- Closes the tail of a small hydraulic damper and carries the spring behind its floating piston. Oil is on the piston's other side only.
- Datum: the tail's end face, 27 mm across.
- Mouth: M24 × 1, threaded 5 mm deep.
- Spring: 17.2 mm outside diameter. It must sit 0.3 mm outside the end face and stay centred. It pushes with 70 to 140 N in use, about 200 N when hot oil drives the piston down.
- The hot piston comes down to 4.7 mm inside the end face.
- Air behind the piston must pass in and out at every step.
- It is opened for service with a pin spanner.
- One per damper, 1,500 a year.

No oil pressure reaches this piece. It holds only a spring of about 200 N, so the shape follows from room and access. It is turned from 7075 bar.

The M24 × 1 thread reaches 4.7 mm into the tail, as far as the hot piston allows. A relief groove 1.5 mm wide at its root lets the flange seat flat. The flange is 27 mm across, flush with the tail, and 1.8 mm thick.

A pocket 17.6 mm wide keeps the 17.2 mm spring centred. It runs right through the threaded part and 0.3 mm into the flange, which leaves a 1.5 mm floor where the spring needs its seat.

Two 2.5 mm holes, 11 mm apart, take the pin spanner. They go right through the floor, so they let the air breathe together with a 1.5 mm hole in the middle. With no way out, trapped air would add to the spring's force.

The model, in build123d:

```python
"""Accumulator cap. The tail's end face lies at z = -35.5, and z points into the tail."""

import math
from build123d import *

TAIL_R, TAIL_END, CAP_THREAD_D, CAP_THREAD_L, CAP_FLANGE_T, CAP_FLOOR = 13.5, -35.5, 24, 5, 1.8, -35.8
GROOVE_W = 2
SIDES = (-1, 1)
LOW = (Align.CENTER, Align.CENTER, Align.MIN)


def strokes(points, closed=True):
    """Lines and arcs through points: (u, v), (u, v, corner radius), or (u, v, 0, R) if it is reached by an arc (R > 0 turns left). Each stroke is (from, to, R), with R = 0 for a line."""
    count, ends = len(points), []
    for k, p in enumerate(points):
        here = Vector(p[0], p[1])
        if len(p) == 3 and p[2] and (closed or 0 < k < count - 1):
            a, b = (here - Vector(*points[k - 1][:2])).normalized(), (Vector(*points[(k + 1) % count][:2]) - here).normalized()
            turn = math.atan2(a.cross(b).Z, a.dot(b))
            back = p[2] * math.tan(abs(turn) / 2)
            ends += [(here - a * back, 0), (here + b * back, math.copysign(p[2], turn))]
        else:
            ends.append((here, p[3] if len(p) == 4 else 0))
    pairs = zip(ends, ends[1:] + ends[:closed])
    return [((a.X, a.Y), (b.X, b.Y), r) for (a, _), (b, r) in pairs if (b - a).length > 1e-6]


def outline(points, plane=Plane.XY):
    with BuildSketch(plane) as sketch:
        with BuildLine():
            for a, b, r in strokes(points):
                RadiusArc(a, b, -r) if r else Line(a, b)
        make_face()
    return sketch.sketch


def half_section(points):
    return outline(points, Plane.XZ)


def groove(r, root, z, width=GROOVE_W):
    return [(r, z - width / 2), (root, z - width / 2), (root, z + width / 2), (r, z + width / 2)]


SPANNER_D = 2.5
FLOAT_POCKET_R = 8.8
VENT_D = 1.5
CAP_LOW, CAP_TOP, CAP_SPANNER_Y = TAIL_END - CAP_FLANGE_T, TAIL_END + CAP_THREAD_L - 0.3, 5.5
ACCUMULATOR_CAP = [(VENT_D / 2, CAP_LOW), (TAIL_R - 0.5, CAP_LOW), (TAIL_R, CAP_LOW + 0.5), (TAIL_R, TAIL_END), *groove(CAP_THREAD_D / 2, CAP_THREAD_D / 2 - 0.8, TAIL_END + 0.75, 1.5)[1:], (CAP_THREAD_D / 2, CAP_TOP - 0.5),
                   (CAP_THREAD_D / 2 - 0.5, CAP_TOP), (FLOAT_POCKET_R, CAP_TOP), (FLOAT_POCKET_R, CAP_FLOOR), (VENT_D / 2, CAP_FLOOR)]

with BuildPart() as part:
    revolve(half_section(ACCUMULATOR_CAP), Axis.Z)
    with Locations(*[(0, way * CAP_SPANNER_Y, CAP_LOW) for way in SIDES]):  # for the pin spanner
        Cylinder(SPANNER_D / 2, CAP_FLOOR - CAP_LOW, align=LOW, mode=Mode.SUBTRACT)

result = part.part
```
